Lower half of a classroom robot's controller; 200 a year. Datum: middle of its underside; x left, y rear, z up.

- Deck below: 3 mm, 8-32 x 12.7 screws from below at x ±44.45, y ±38.85, undone often.
- Lid above: ST2.2 screws at the same four places, entering 7.
- Board: 94 x 65.4 x 1.6, top at z 7.4, dropped in complete. Its front edge has a notch 13.5 wide and 4 deep at x -2.3, to pass the camera's holder. ST2.2 x 6.5 screws at (42, ±30), (-30, 29.5), (-42, -30).
- Jacks, 13.2 wide and 11.6 high, mouths at x ±50.95: left at y 0 and ±15.4, right 4.5 further forward.
- Rear: power connector 15.6 wide at x -14; switch button, neck 5, moving 2, centred at x 16.
- Right: USB-C at y 26, z 9; plug grip needs 13 x 7.2.
- Front: camera 8.5 square, 3.5 deep, lens 7.2, at x -2.3, z 13.2.
- Loads: plugs and fingers.

The board arrives with its connectors soldered on and standing out through the walls. So every jack, the power connector and the button get a notch open to the top, and the board drops straight in. USB-C, which stays inside, has a closed window.

The jacks' tops lie at 7.4 + 11.6 = 19.0, so the walls are 19.2 high. The box is 98.9 x 70.4 with 2 mm walls and floor, printed in PETG on its floor.

Deck and lid screws share four posts outside the board's room. From below, a 5.6 hole takes a heat-set brass insert, since threads in the plastic would wear out with repeated building. It is 10.2 deep, because the screw enters 9.7. Above it a 1.9 pilot takes the lid's screw.

Four bosses hold the board, and four props support it between them. A cradle behind the front wall takes the camera.

The model, in CadQuery:

```python
"""Controller base."""

import cadquery as cq

SIDES = (1, -1)  # left, right
UNC_L = 12.7
INSERT_D = 5.6
TAP_PILOT = 1.9
WALL = 2  # printed shells
PLAY = 0.3  # printed seats, a side
BOARD_T = 1.6
PLATE_T = 3
JACK_W = 13.2
POST_PITCH, POST_D = (88.9, 77.7), 10
CASE_W = POST_PITCH[0] + POST_D
CASE_L = 70.4
BASE_H = 19.2
POST_BLEND = 1.5
PORT_PITCH, PORT_PROUD, PORT_ROW_Y = 15.4, 1.5, {1: 0, -1: -4.5}  # the motor ports lie further forward
MAIN_TOP = 7.4
MAIN_HOLES = [(42, 30), (42, -30), (-30, 29.5), (-42, -30)]
MAIN_PROPS = [(-14, 29), (6, 28), (-20, -12), (20, -2)]
CAMERA_X, CAMERA_Z, CAMERA_HOLE = -2.3, 13.2, 7.5
CAMERA_W, CAMERA_T, CRADLE_W = 8.5, 3.5, 12.5
XT_X = -14
XT_W = 15.6
XT_H = 8.3
USB_Y, USB_WINDOW = 26, (13, 7.2)  # room for a USB-C plug's grip, in the right wall behind the motor ports
SWITCH_X = 16
SWITCH_TRAVEL = 2
SLIDER_H = 8
SLIDER_NECK = 5


def corners(x, y):
    return [(a * x, b * y) for a in SIDES for b in SIDES]


def pair(x, y):
    return [(s * x, y) for s in SIDES]


def level(z):
    return cq.Workplane("XY", origin=(0, 0, z))


def port_places():
    """The six jacks in the controller: sensor ports 1 to 3 on the left, motor ports A to C on the right."""
    return [(s * (CASE_W / 2 + PORT_PROUD), PORT_ROW_Y[s] + k * PORT_PITCH) for s in SIDES for k in (-1, 0, 1)]


POSTS = corners(POST_PITCH[0] / 2, POST_PITCH[1] / 2)
ROOM_W, ROOM_L = CASE_W - 2 * WALL, CASE_L - 2 * WALL
REAR_NOTCHES = [(XT_X, XT_W + 2 * PLAY, XT_H + PLAY),  # place, width, height over the board that stays open under the lid (here they are cut to the top)
                (SWITCH_X, SLIDER_NECK + SWITCH_TRAVEL + 2 * PLAY, SLIDER_H + PLAY)]


def case_block(height):
    posts = level(0).pushPoints(pair(POST_PITCH[0] / 2, 0)).slot2D(POST_PITCH[1] + POST_D, POST_D, 90).extrude(height)
    return (
        level(0).rect(CASE_W, CASE_L).extrude(height)
        .union(posts)
        .edges("|Z")
        .filter(lambda e: abs(abs(e.Center().y) - CASE_L / 2) < 0.01 and abs(e.Center().x) < POST_PITCH[0] / 2)
        .fillet(POST_BLEND)
    )


seat = MAIN_TOP - BOARD_T
base = case_block(BASE_H).faces("<Z").edges().chamfer(0.4)
base = base.cut(level(WALL).rect(ROOM_W, ROOM_L).extrude(BASE_H).edges("|Z").fillet(1))

# bosses and props under the board
base = base.union(level(WALL).pushPoints(MAIN_HOLES).circle(2.8).extrude(seat - WALL))
base = base.union(level(WALL).pushPoints(MAIN_PROPS).circle(2).extrude(seat - WALL))

# the camera's cradle
cradle_y = (CAMERA_T - ROOM_L) / 2
base = base.union(
    cq.Workplane("XY", origin=(CAMERA_X, cradle_y, WALL))
    .box(CRADLE_W, CAMERA_T, CAMERA_Z - WALL, centered=(True, True, False))
)
base = base.cut(
    cq.Workplane("XY", origin=(CAMERA_X, cradle_y, CAMERA_Z))
    .box(CAMERA_W + PLAY, CAMERA_T, CAMERA_W + PLAY)
)
base = base.cut(
    cq.Workplane("XZ", origin=(CAMERA_X, -CASE_L / 2, CAMERA_Z))
    .circle(CAMERA_HOLE / 2)
    .extrude(WALL, both=True)
)

# notches, so that the finished board drops in
base = base.cut(
    level(MAIN_TOP - PLAY)
    .pushPoints(port_places())
    .rect(2 * (WALL + PORT_PROUD + 0.5), JACK_W + 2 * PLAY)
    .extrude(BASE_H)
)
for x, width, _ in REAR_NOTCHES:
    base = base.cut(level(MAIN_TOP - PLAY).center(x, CASE_L / 2).rect(width, 2 * WALL + 1).extrude(BASE_H))

base = base.cut(
    cq.Workplane("YZ", origin=(-CASE_W / 2, USB_Y, MAIN_TOP + 1.6))
    .rect(*USB_WINDOW)
    .extrude(WALL)
    .edges("|X")
    .fillet(2.5)
)

# insert bore, cone and pilot in each post
insert_depth = UNC_L - PLATE_T + 0.5
post_bore = (
    cq.Workplane("XZ")
    .polyline([
        (0, 0),
        (INSERT_D / 2, 0),
        (INSERT_D / 2, insert_depth),
        (TAP_PILOT / 2, insert_depth + (INSERT_D - TAP_PILOT) / 2),
        (TAP_PILOT / 2, BASE_H),
        (0, BASE_H),
    ])
    .close()
    .revolve(360, (0, 0, 0), (0, 1, 0))
    .val()
)
base = base.cut(level(0).pushPoints(POSTS).eachpoint(lambda loc: post_bore.moved(loc)))
base = base.cut(level(0).pushPoints(MAIN_HOLES).circle(TAP_PILOT / 2).extrude(BASE_H))

result = base
```
